- Job: the link in a three-stage rack slide. It runs 280 mm out of the fixed member and carries the chassis member 270 mm further.
- Datum (closed, mm): x forward from the front post, y outboard from the chassis, z from mid-height.
- Post edge: y 5.
- 2 mm balls: outside at z ±16.79, y 1.8 and 4.2; inside at z ±13.77, y 1.8.
- Outer ball strips stop at x −545, the inner cage at −402.5.
- Chassis member ends at x −554.25; a buffer starts at −555.25.
- Rivets at (x, z): 4 mm at (−10, 0), (−496, 0); 3 mm at (−526, 0), (−532, 8.4).
- Levers pass through at x −45 to −16, z 4 to 11, and x −549 to −542, z −5.4 to 0; a lip at the front edge, z −7 to 11.
- Load: 172 N, 296 mm beyond the last ball; 125 N lengthwise.
- Dry air; 50,000 yearly.

The post leaves 5 mm, so I put a 1 mm web at y 3.8 to 4.8, 0.2 mm clear. The inside and outside ball rows lie 3.02 mm apart in height: two ball radii and one wall. So each edge folds into an S whose single wall is a raceway on both faces, and whose ridge stands between the balls at y 1.8 and 4.2.

The section modulus is about 250 mm³, so 172 × 296 / 250 = 204 MPa, within S355. One thickness and one section suit roll forming from pierced coil, then zinc.

A rear tab, 18 mm wide, fills the 1 mm between the chassis member and the buffer, and passes the closing blow straight on. A tab stepped in by 0.8 mm stops the cage, and small staked lugs stop the outer strips. All are set after nesting, because they would block it. The rivet holes are countersunk, so the ends lie flush beside the running members.

The model, in FreeCAD:

```python
"""Middle member. Each edge is an S, with a raceway on either side; the rear tab stops the inner member."""

from math import asin, cos, degrees, pi, radians, sin, tan

import FreeCAD as App
import Part
from FreeCAD import Vector

CHASSIS_W = 440
POST_OPENING = 450
POST_EDGE = (POST_OPENING - CHASSIS_W) / 2
MIDDLE_TRAVEL, INNER_TRAVEL = 280, 270
CLEAR = 0.2
HEIGHT = 38
OUTER_T = 1.2
MIDDLE_X, MIDDLE_L, MIDDLE_T = 2, 560, 1
INNER_T = 1
CORNER_BEND = 0.8
MIDDLE_FACE = POST_EDGE - CLEAR
MIDDLE_Y = MIDDLE_FACE - MIDDLE_T
BALL_D = 2
BALL_PLAY = 0.01
RACE_R = 1.03
MIDDLE_LIP = 45
ROW_L = 240
LUG_L, LUG_W, LUG_H, OUTER_LUG_X = 4, 1, 0.5, -16
SEAT, BALL_Y = BALL_D / 2 + BALL_PLAY, INNER_T + CORNER_BEND
OUTER_BALL_Z = HEIGHT / 2 - OUTER_T - SEAT
RETAINER_L = ROW_L + 6
SLIT, CORNER_R, END_PLAY = 1.5, 0.6, 0.5
MIDDLE_TAB_W = 18
MIDDLE_TAB_L = 4.75
FRONT_BLOCK_X = -10
REAR_BLOCK_X = -496
BLOCK_SHANK = 4
BLOCK_WINDOW = 7.3
CATCH_L = 6
CATCH_ANGLE = 25
CAGE_STOP_W, CAGE_STOP_STEP, CAGE_OVERRUN = 5, 0.8, 5
MIDDLE_TAB_X = MIDDLE_X - MIDDLE_L + MIDDLE_TAB_L
LUG_TO_ROW = LUG_L / 2 + END_PLAY + RETAINER_L / 2  # right out, the outer retainers lie between the lugs with play at both ends
OUTER_ROW_X = OUTER_LUG_X - LUG_TO_ROW - MIDDLE_TRAVEL / 2
LEAF_T = 0.5
LEAF_R = 2
ROOT_FRONT = 9.4
ROOT_REAR = 6
ROOT_Z = -7
STEM_L = 9
STEM_TOP = 11
CREST_L = 3.8
CREST_RISE = 10
CREST_FALL = 6
HOOK_NECK = 5.2
HOOK_L = 9
HOOK_Z = 4
HOOK_PLAY = 0.3
STEM_X = FRONT_BLOCK_X - ROOT_REAR
INNER_ROW_X = STEM_X - END_PLAY - RETAINER_L / 2 - INNER_TRAVEL / 2
PAWL_X = -526
PAWL_TOP = 5.5
PAWL_SWING = 5.5
PAWL_TAIL = -23
PAWL_TAB_W = 6
PAWL_LIFT = 0.4
LOOP_X = -6
LOOP_WIRE = 0.7
LOOP_R = 2.55
PAWL_TAB_Z = PAWL_LIFT - BLOCK_WINDOW / 2
PAWL_RIVETS = [(PAWL_X, 0), (PAWL_X + LOOP_X, PAWL_TOP + LOOP_WIRE / 2 + LOOP_R)]
RIVET_D = 3
RIVET_PLAY = 0.1
SINK_DEPTH = 0.6
BRACKET_T = 1.5


def along(length, heading):
    """A step of this length in the direction of the heading."""
    return Vector(length * cos(radians(heading)), length * sin(radians(heading)), 0)


def walk(start, heading, t, path, side=0):
    """Places along a strip t thick. A step of the path is a length or (angle, inside radius)."""
    place = Vector(*start) + along(side * t / 2, heading + 90)
    places = [place]
    for step in path:
        if isinstance(step, tuple):
            angle, r = step
            hand = 1 if angle > 0 else -1
            spoke = hand * (r + t / 2 - hand * side * t / 2)
            place = place + along(spoke, heading + 90) - along(spoke, heading + angle + 90)
            heading += angle
        else:
            place = place + along(step, heading)
        places.append(place)
    return places


def reach(t, path):
    """Where a path that starts along x ends."""
    return walk((0, 0, 0), 0, t, path)[-1]


def section(start, heading, t, path):
    """The section of a bent strip, from the start of its middle line."""
    left, right = (walk(start, heading, t, path, side) for side in (1, -1))
    angles = [step[0] if isinstance(step, tuple) else 0 for step in path]
    ahead = zip(left, left[1:], angles)
    back = zip(right[::-1], right[-2::-1], [-angle for angle in angles[::-1]])
    edges = []
    for a, b, angle in [*ahead, (left[-1], right[-1], 0), *back, (right[0], left[0], 0)]:
        if angle:
            chord = b - a
            middle = (a + b) * 0.5 + Vector(chord.y, -chord.x, 0) * (tan(radians(angle / 4)) / 2)
            edges.append(Part.Arc(a, middle, b).toShape())
        else:
            edges.append(Part.LineSegment(a, b).toShape())
    return Part.Face(Part.Wire(edges))


def jog(t, step, angle, r):
    """Two opposite bends that step a strip aside, to the left if step is positive."""
    turn = angle if step > 0 else -angle
    return [(turn, r), (abs(step) - (2 * r + t) * (1 - cos(radians(angle)))) / sin(radians(angle)), (-turn, r)]


def upright(t, length):
    """A tab of this flat length, bent up square."""
    return [(90, t), length - 1.5 * t * pi / 2]


def stepped(t, step, length):
    """A tab of this flat length, stepped aside."""
    path = jog(t, step, CATCH_ANGLE, t)
    return path + [length - path[1] - 3 * t * radians(CATCH_ANGLE)]


def window(x0, x1, z0, z1, r=CORNER_R):
    """A cutter for a window with round corners in the web."""
    box = Part.makeBox(x1 - x0, MIDDLE_T, z1 - z0, Vector(x0, MIDDLE_Y, z0))
    corners = [edge for edge in box.Edges if abs(edge.tangentAt(edge.FirstParameter).y) > 0.5]
    return box.makeFillet(r, corners)


def slit(x, way, width, length):
    """The opening for a tab that has its root at x, with the slit round it."""
    x0, x1 = sorted((x, x + way * (length + SLIT)))
    return window(x0, x1, -width / 2 - SLIT, width / 2 + SLIT)


def rolled(x, length, y, t, path):
    """A channel that runs back from x; the path is its upper half, from the middle of the web at y."""
    profile = section((y + t / 2, 0, 0), 90, t, path)
    profile.Placement = App.Placement(Vector(x, 0, 0), App.Rotation(Vector(1, 1, 1), 120))  # x to y, y to z
    half = profile.extrude(Vector(-length, 0, 0))
    return half.fuse(half.mirror(Vector(0, 0, 0), Vector(0, 0, 1))).removeSplitter()


def with_tab(part, x, y, way, t, width, path):
    """The piece with a tab bent to the path."""
    profile = section((x, y + t / 2, -width / 2), 90 - 90 * way, t, path)
    return part.fuse(profile.extrude(Vector(0, 0, width)))


def with_lugs(part, x, t, way):
    """The piece with a ball stop half sheared into its raceways outside (way 1) or inside (way -1) the outer rows."""
    lugs, dents = (
        [
            Part.makeBox(
                LUG_L,
                LUG_W,
                2 * LUG_H,
                Vector(x - LUG_L / 2, BALL_Y - LUG_W / 2, side * (OUTER_BALL_Z + way * depth) - LUG_H),
            )
            for side in (1, -1)
        ]
        for depth in (SEAT, SEAT + t)
    )
    return part.fuse(lugs).cut(dents)


def countersunk(part, y, way, places, shank):
    """The piece with holes for rivets that lie flush in the plane at y, with its normal along +y or -y."""
    hole_r = (shank + RIVET_PLAY) / 2
    down = Vector(0, -way, 0)
    for x, z in places:
        top = Vector(x, y, z)
        hole = Part.makeCylinder(hole_r, BRACKET_T, top, down)
        sink = Part.makeCone(hole_r + SINK_DEPTH, hole_r, SINK_DEPTH, top, down)
        part = part.cut(hole.fuse(sink))
    return part


HUMP_R = RACE_R + MIDDLE_T + CORNER_BEND
HUMP = degrees(asin((MIDDLE_Y - CORNER_BEND - BALL_Y) / HUMP_R))
MIDDLE_PATH = [OUTER_BALL_Z - SEAT + RACE_R - HUMP_R * cos(radians(HUMP)), (90 + HUMP, CORNER_BEND), (-HUMP, RACE_R), (MIDDLE_LIP, RACE_R)]
CAGE_STOP = stepped(MIDDLE_T, -CAGE_STOP_STEP, CATCH_L)
CAGE_STOP_X = INNER_ROW_X - RETAINER_L / 2 - CAGE_OVERRUN - reach(MIDDLE_T, CAGE_STOP).x
CATCH_ARM = [STEM_L, (CREST_RISE, LEAF_R), CREST_L, (-CREST_RISE - CREST_FALL, LEAF_R), HOOK_NECK]
HOOK_X = STEM_X - reach(LEAF_T, CATCH_ARM).x


def middle_cutouts():
    tail = PAWL_X + PAWL_TAIL
    sunk = PAWL_TAIL * sin(radians(PAWL_SWING)) + PAWL_TAB_Z * cos(radians(PAWL_SWING))
    return [
        slit(MIDDLE_TAB_X, -1, MIDDLE_TAB_W, MIDDLE_TAB_L),
        window(tail - END_PLAY, tail + PAWL_TAB_W + SLIT, sunk, 0),  # for the pawl's tab, which stops on its lower edge
        slit(CAGE_STOP_X, 1, CAGE_STOP_W, CATCH_L),
        window(HOOK_X - HOOK_L - SLIT, STEM_X, HOOK_Z - HOOK_PLAY, STEM_TOP + HOOK_PLAY),  # for the cage catch's arm
        window(FRONT_BLOCK_X + ROOT_FRONT - CLEAR, MIDDLE_X + SLIT, ROOT_Z - CLEAR / 2, STEM_TOP + CLEAR / 2, CLEAR),  # for its lip
    ]


part = rolled(MIDDLE_X, MIDDLE_L, MIDDLE_Y, MIDDLE_T, MIDDLE_PATH)
for cutout in middle_cutouts():
    part = part.cut(cutout)
part = countersunk(part, MIDDLE_FACE, 1, PAWL_RIVETS, RIVET_D)
part = countersunk(part, MIDDLE_FACE, 1, [(FRONT_BLOCK_X, 0)], BLOCK_SHANK)
part = countersunk(part, MIDDLE_Y, -1, [(REAR_BLOCK_X, 0)], BLOCK_SHANK)
part = with_tab(part, MIDDLE_TAB_X, MIDDLE_Y, -1, MIDDLE_T, MIDDLE_TAB_W, upright(MIDDLE_T, MIDDLE_TAB_L))
part = with_tab(part, CAGE_STOP_X, MIDDLE_Y, 1, MIDDLE_T, CAGE_STOP_W, CAGE_STOP)
part = with_lugs(part, OUTER_ROW_X - LUG_TO_ROW - MIDDLE_TRAVEL / 2, MIDDLE_T, -1)

result = part
Part.show(result)
```
